Wanted: the second reduction wheel of a micro servo, 30,000 a year. It takes up to 17 mN m at 1,470 rpm and must come through rough landings, as stripped teeth are the usual complaint.

Zero is the wheel's underside on its axis. It is driven at 4:1 by a pinion 6.0 mm away with 12 teeth, module 0.2, 20 degrees, shift +0.4, whose teeth reach to 1.05 mm. It turns with a hardened steel pinion on its own axis, which offers nine tooth stubs 2.73 mm across, from 0 to 0.8 mm, under a shoulder. Neighbouring wheels pass 0.25 mm below zero and 1.05 mm above it. The case wall is 5.07 mm from the axis. Greased; every gram counts in the air.

The tooth force is 17 / 4.8 = 3.5 N. On a 0.8 mm face at module 0.2 that bends the teeth with about 55 MPa, too close to acetal's limit for a part that must survive hard landings. Brass has ample margin and cuts freely. Drawn gear rod is not stocked with 48 shifted teeth this fine, so a bar is turned to 9.84 mm and the teeth are hobbed along it. The wheel is parted off at 0.8 mm, reamed and drilled.

It has 48 teeth. The -0.4 shift matches the pinion and brings the tip radius to 4.92 mm, which leaves 0.15 mm to the case; unshifted teeth would leave 0.07.

The bore is plain, 2.70 mm. The steel stubs are 0.03 mm larger and bite into the brass like a knurl, so no key is needed. A small chamfer leads them in from the shoulder's side. Six 1.5 mm holes on a 2.9 mm radius take out weight, with about 0.8 mm of metal left toward both bore and teeth.

The part in build123d (millimetres):

```python
"""Second wheel."""

import math
from build123d import *

FINE_WHEEL = (0.2, 48)
COARSE_PINION = (0.3, 9)
PRESSURE_ANGLE, SHIFT, BACKLASH = 20, 0.4, 0.02  # pinions are shifted out, wheels in
SECOND_FACE = 0.8
BORE_LEAD = 0.08
LIGHT_D, LIGHT_R, LIGHT_COUNT = 1.5, 2.9, 6


def polar(r, angle):
    return r * math.cos(angle), r * math.sin(angle)


def pitch_radius(gear):
    module, teeth = gear
    return module * teeth / 2


def tip_radius(gear, shift):
    return pitch_radius(gear) + gear[0] * (1 + shift)


def gear_outline(gear, shift, backlash=BACKLASH, sink=0):
    """Involute teeth, one of them centred on +x. sink lowers tips and roots along the same flanks."""
    module, teeth = gear
    pressure = math.radians(PRESSURE_ANGLE)
    base, tip = pitch_radius(gear) * math.cos(pressure), tip_radius(gear, shift) - sink
    root = tip - 2.25 * module
    involute = lambda a: math.tan(a) - a
    at_pitch = (math.pi / 2 + 2 * shift * math.tan(pressure) - backlash / module) / teeth
    half = lambda r: at_pitch + involute(pressure) - involute(math.acos(min(base / r, 1)))
    radii = (root, (root + tip) / 2, tip)
    with BuildSketch() as outline:
        with BuildLine():
            for k in range(teeth):
                mid, next_mid = (2 * math.pi * n / teeth for n in (k, k + 1))
                rising, falling = ([polar(r, mid + side * half(r)) for r in radii] for side in (-1, 1))
                ThreePointArc(*rising)
                Line(rising[-1], falling[-1])
                ThreePointArc(*reversed(falling))
                Line(falling[0], polar(root, next_mid - half(root)))
        make_face()
    return outline.sketch


def wheel_outline(gear, backlash=BACKLASH):
    """A wheel's teeth, with a gap centred on -x."""
    teeth = gear[1]
    return gear_outline(gear, -SHIFT, backlash).rotate(Axis.Z, 0 if teeth % 2 else 180 / teeth)


gear = FINE_WHEEL
pinion = COARSE_PINION
face = SECOND_FACE

with BuildPart() as wheel:
    extrude(wheel_outline(gear), face)
    with Locations((0, 0, face)):
        CounterSinkHole(pitch_radius(pinion), pitch_radius(pinion) + BORE_LEAD, face, 90)
        with PolarLocations(LIGHT_R, LIGHT_COUNT):
            Hole(LIGHT_D / 2)

result = wheel.part
```
